When a wafer rotor has slowed below 95 rpm, a roller 16 mm across and 5 mm wide is pressed radially toward its shaft with 29 N, and must turn the rotor to one angle and hold it there; at least 0.08 N m is needed from either side. The part for this sits on the motor's 14 mm tail shaft, against a step 12.5 mm from the motor's rear face; from that face, the roller runs at 13.6 to 18.6 mm and its 16 mm wide arm at 19.6 to 24.4 mm. The roller's axis is 27 mm from the shaft's when seated and 47 mm when withdrawn, on the side of the shaft's flat, which lies 6 mm off the axis and 19 to 31 mm from the motor. An 80 mm speed disc with two 3.4 mm holes, 22 mm apart, must be carried at 32 mm. It runs dry at up to 3,200 rpm; 300 a year.

The roller may meet the cam at any angle, so the profile falls both ways from one high point to one low point. The radius drops from 36 to 20 mm over half a turn, on average 5.1 mm per radian, so 29 N gives 0.15 N m, and about 0.11 where the flank is flattest. The high point itself is a dead point: within 0.8° either side of it the torque is under the 0.08 N m needed, and a rotor that stands there may stay. The roller must then be withdrawn, the motor turn the rotor a few degrees, and the roller be pressed in again. The withdrawn roller's edge is 39 mm from the axis and clears the lobe by 3 mm.

At the low point a hollow of 8.02 mm radius, about 1 mm deep, takes the roller and fixes the angle.

The cam is stainless 304: hub and bore are turned, then the flanks are milled. It is 6.5 mm thick, a little wider than the roller.

The hub is 30 mm across. The seated roller's arm comes within 19 mm of the axis, so 4 mm remain. The hub's end puts the speed disc at 32 mm and has two M3 threads for it. An M5 set screw, 25 mm from the motor, bears on the shaft's flat, which lines the hollow up with the rotor.

The lobe is heavy on one side, so a counterweight has to go on with the disc.

CAD program (CadQuery, mm):

```python
"""Heart cam. Falls evenly both ways to one low point, where the roller drops in with the rotor upright."""

import math
import cadquery as cq


def polar(radius, angle):
    return radius * math.cos(math.radians(angle)), radius * math.sin(math.radians(angle))


PITCH = {3: 0.5}
TAIL_D = 14
ROLLER_D = 16
ROLLER_SEATED = 27
CAM_LOW, CAM_HIGH, CAM_Z, CAM_T, CAM_SCREW_Z = 20, 36, 12.5, 6.5, 25
DISC_Z = 32
DISC_SCREWS = [(-11, 0), (11, 0)]


flank = [polar(CAM_LOW + (CAM_HIGH - CAM_LOW) * k / 4, 45 * k - 90) for k in range(5)]

roller = (
    cq.Workplane("XY", origin=(0, 0, CAM_Z))
    .center(0, -ROLLER_SEATED)
    .circle(ROLLER_D / 2 + 0.02)
    .extrude(CAM_T)
)
screw = cq.Workplane("XZ", origin=(0, 0, CAM_SCREW_Z)).circle(5 / 2).extrude(20)

part = (
    cq.Workplane("XY", origin=(0, 0, CAM_Z))
    .moveTo(*flank[0])
    .threePointArc(flank[1], flank[2])
    .threePointArc(flank[3], flank[4])
    .mirrorY()
    .extrude(CAM_T)
    .cut(roller)
)
part = (
    part.union(
        cq.Workplane("XY", origin=(0, 0, CAM_Z + CAM_T))
        .circle(30 / 2)
        .extrude(DISC_Z - CAM_Z - CAM_T)
    )
    .faces(">Z")
    .workplane(origin=(0, 0, DISC_Z))
    .hole(TAIL_D)
    .cut(screw)
)

# Blind tapped holes, their core drilled three pitches further.
result = (
    part.faces(">Z")
    .workplane(origin=(0, 0, DISC_Z))
    .pushPoints(DISC_SCREWS)
    .cboreHole(3 - PITCH[3], 3, 6, depth=6 + 3 * PITCH[3])
)
```
